Two coil springs press a drive roller against a beam. Each needs an adjustable seat that also keeps its spring straight.

Everything is measured along the spring's axis from the near face of a fixed plate, 10 mm thick and tapped M10 right through. The spring's far end sits in a pocket, 23 mm across and 8 deep, whose bottom is 71 mm away; in service this moves 3 mm further off or 4 mm nearer. The spring has 3.5 mm wire, is 22 mm outside and 60 mm long when free, and must be set to 45 mm, where it gives 390 N.

Backing the seat off has to free the spring fully, with the plate in place. The setting must be lockable from the plate's far side and hold under vibration. Outdoor use. Sixty a year.

I turn this from 22 mm hexagon bar, so that the collar is both the spring's seat, as wide as the spring, and the spanner's grip. It is 8 mm thick.

Set to 45 mm, the seat stands 26 mm from the plate, which leaves 18 mm behind the collar. The spring needs only 15 mm to go slack, so screwing right back frees it at this position; with the pocket at its nearest, 1 mm of squeeze is left, about 26 N.

The M10 thread is 36 mm long. It passes the 18 mm gap and the 10 mm plate and still gives 8 mm for a thin lock nut. A relief lies under the collar.

In front, a 14 mm pilot guides the spring's 15 mm bore over 30 mm. With the pocket at its nearest, 41 mm from the seat, the pilot's end is still 11 mm clear. Stainless 303 stands the weather.

CAD program (CadQuery, mm):

```python
"""Preload stud. z = 0 is the back of the collar, 18 mm from the plate's near face as set; +z points to the spring."""

import math

import cadquery as cq

PITCH = {3: 0.5, 4: 0.7, 5: 0.8, 6: 1, 8: 1.25, 10: 1.5}
PILOT_D = 14
STUD_HEX, STUD_COLLAR, STUD_PILOT, STUD_THREAD = 22, 8, 30, 36


def turned(*points):
    """Revolves (radius, z) points about z."""
    return cq.Workplane("XZ").polyline(points).close().revolve(360, (0, 0, 0), (0, 1, 0))


def hexagon(across, z, height):
    corner = across / math.sqrt(3)
    points = [(corner * math.cos(math.radians(a)), corner * math.sin(math.radians(a))) for a in range(0, 360, 60)]
    return cq.Workplane("XY", origin=(0, 0, z)).polyline(points).close().extrude(height)


def thread_end(m, length):
    """(radius, z) of a male thread from its tip to a relief under the shoulder at z = 0."""
    root, relief = m / 2 - 0.8 * PITCH[m], 2 * PITCH[m]
    return [(0, -length), (root, -length), (m / 2, m / 2 - root - length), (m / 2, -relief), (root, -relief), (root, 0)]


STUD = [*thread_end(10, STUD_THREAD), (PILOT_D / 2, 0), (PILOT_D / 2, STUD_COLLAR + STUD_PILOT - 1), (PILOT_D / 2 - 1, STUD_COLLAR + STUD_PILOT), (0, STUD_COLLAR + STUD_PILOT)]

result = turned(*STUD).union(hexagon(STUD_HEX, 0, STUD_COLLAR))
```
